- A heated square chamber stands inside insulating boards with an air space all round. This part closes the front of that space over one upper corner, to keep hot air from the cabinet's front panel. Two alike close the upper half.
- Seen from the front, sizes count from the chamber's axis. The chamber's walls lie 132 mm out, with outside corners of 12 mm radius.
- A steel bar 10 mm wide and 20 mm high runs along the middle of each wall.
- The side and roof boards' inner faces lie 152.5 mm out.
- In depth, the space is free from 11.5 mm behind the cabinet's front, where a steel flange ends, to 36 mm, where heater plates begin.
- The chamber works at up to 220 °C and its walls then move out by about 0.45 mm.
- The part is fitted from the side and carries nothing.
- 800 a year.

A closed frame can't be fitted from the side, so each piece is an angle that reaches from the roof's bar to the side's bar. Its two legs are 147 mm long and 20 mm wide, and it slides on from the side.

The opening is cut 0.5 mm larger than the chamber along both walls, but its corner keeps the chamber's 12 mm radius. The angle rests on the chamber's roof, which leaves 0.5 mm at the side wall and 0.5 mm under the roof board. A hot wall moves 132 × 17.3e-6 × 195 = 0.45 mm, so the gaps take up the growth along both walls. At the corner the hot chamber moves out both ways, by 0.43 mm each. With an even gap all round, the opening's corner would have a radius of 12.5 mm, and the chamber would press about 0.15 mm into the angle, and through it on the boards. The 12 mm corner reaches further out: it clears the hot chamber's by 0.05 mm, and the boards aren't pushed apart.

At 15 mm thick it fits between flange and heater plates with 2 mm to spare at the plates. The angle is the same along both legs, so one shape serves left and right.

Ceramic fibre board stands the heat and insulates. It is soft enough to rout, so 800 a year need no mould.

The part in OpenSCAD (millimetres):

```openscad
// Throat slab. One of four angles that shut the front of the air jacket, from stiffener to stiffener.
// Seen from the front, x runs right and y up from the chamber's axis; z = 0 is mid-thickness, 26.5 mm behind the cabinet's front.
// In place the angle lies 0.5 mm lower than drawn, on the chamber's roof.

$fn = 96;

BORE = 254;  // the chamber's inside width
WALL = 5;
CORNER_R = 7;
OUTSIDE = BORE + 2 * WALL;
STIFFENER_W = 10;
JACKET = 152.5;
THROAT_T = 15;
THROAT_GAP = 0.5;

module rounded(w, h, r) {
    offset(r = r)
        square([w - 2 * r, h - 2 * r], center = true);
}

// The outside of the chamber, its walls moved out by a gap. The corners keep their radius, to clear the hot chamber's.
module chamber_outline(gap) {
    rounded(OUTSIDE + 2 * gap, OUTSIDE + 2 * gap, CORNER_R + WALL);
}

start = STIFFENER_W / 2 + THROAT_GAP;

module slab() {
    linear_extrude(height = THROAT_T, center = true)
        difference() {
            translate([start, start])
                square(JACKET - start);
            chamber_outline(THROAT_GAP);
        }
}

slab();
```
